We drive a plate carriage with a toothed belt, and this piece fixes the belt to the carriage's saddle. The belt is 6 mm wide with round teeth at 2 mm pitch, 0.7 mm high on a web of 0.63 mm. It must not slip at the motor's peak of 52 N, in either direction, or the plate loses its place.

Take z from the belt's centreline and x along it from the first screw hole. The saddle has two M3 threads at x 0 and 14, z 10.5, in a flat seat that reaches from z 3.5 to z 15 and from x -9.5 to 22.4. Below the seat a face set back 0.6 mm supports the belt's smooth back, so the teeth point at your part. The belt's return run passes 11.5 mm from the seat.

We build 500 carriages a year with one clamp each.

Friction alone on a smooth belt back could creep, so the clamp takes the teeth. It is a 3 mm plate of 6061 aluminium, 30.8 x 19 mm, with 15 grooves milled at the belt's 2 mm pitch. At 52 N each tooth carries 3.5 N.

The grooves are 1.2 mm wide and 0.8 mm deep, so the 0.7 mm teeth don't bottom. The plate's face then presses on the web between them. The gap to the saddle is 0.6 mm and the web 0.63 mm, so the belt is nipped by about 0.03 mm while the plate still sits on its seat.

Both 3.4 mm screw holes lie above the belt, which stays whole. The pull acts 10.5 mm below them. Each screw takes half of it, 26 N, and the turning moment adds 52 x 10.5 / 14 = 39 N at right angles to that. Together this is 47 N at each screw, which the clamped joint holds by friction. The grooves run out at the lower edge.

The model, in FreeCAD:

```python
"""Belt clamp. The brief's x 0, the first screw hole, lies at x 3 here; its z 0, the belt's centreline, at z 36; and the saddle's seat at y 202.25."""

import FreeCAD as App
import Part
from FreeCAD import Vector

REAR = Vector(0, 1, 0)
CLEARANCE = {2.5: 2.9, 3: 3.4, 4: 4.5}

BELT_Z = 36
BELT_PITCH = 2
SADDLE_TOP = 51
CLAMP_Y = 202.25
CLAMP_THICK = 3
CLAMP_SEATS = [Vector(x, CLAMP_Y + CLAMP_THICK, z) for x, z in ((3, 46.5), (17, 46.5))]


def groove(x, bottom, top, width, depth):
    """A groove's cutter, upright in the clamp's front face, with a round upper end."""
    r = width / 2
    a = Vector(x - r, CLAMP_Y, bottom)
    b = Vector(x + r, CLAMP_Y, bottom)
    c = Vector(x + r, CLAMP_Y, top - r)
    d = Vector(x - r, CLAMP_Y, top - r)
    outline = Part.Wire([
        Part.LineSegment(a, b).toShape(),
        Part.LineSegment(b, c).toShape(),
        Part.Arc(c, Vector(x, CLAMP_Y, top), d).toShape(),
        Part.LineSegment(d, a).toShape(),
    ])
    return Part.Face(outline).extrude(REAR * depth)


CLAMP_X = (-5.4, 25.4)
CLAMP_GROOVES, GROOVE_WIDTH, GROOVE_DEPTH, GROOVE_LENGTH = 15, 1.2, 0.8, 8.5  # for the belt's teeth

clamp_bottom = BELT_Z - 4
clamp = Part.makeBox(CLAMP_X[1] - CLAMP_X[0], CLAMP_THICK, SADDLE_TOP - clamp_bottom, Vector(CLAMP_X[0], CLAMP_Y, clamp_bottom))
top_corners = [e for e in clamp.Edges if e.BoundBox.ZMin > SADDLE_TOP - 0.01 and abs(e.Length - CLAMP_THICK) < 0.01]
clamp = clamp.makeFillet(1.5, top_corners)

first_x = sum(CLAMP_X) / 2 - BELT_PITCH * (CLAMP_GROOVES - 1) / 2
cutters = [
    groove(first_x + i * BELT_PITCH, clamp_bottom - 1, clamp_bottom + GROOVE_LENGTH, GROOVE_WIDTH, GROOVE_DEPTH)
    for i in range(CLAMP_GROOVES)
]
cutters += [Part.makeCylinder(CLEARANCE[3] / 2, CLAMP_THICK, seat, -REAR) for seat in CLAMP_SEATS]

result = clamp.cut(cutters).removeSplitter()
Part.show(result)
```
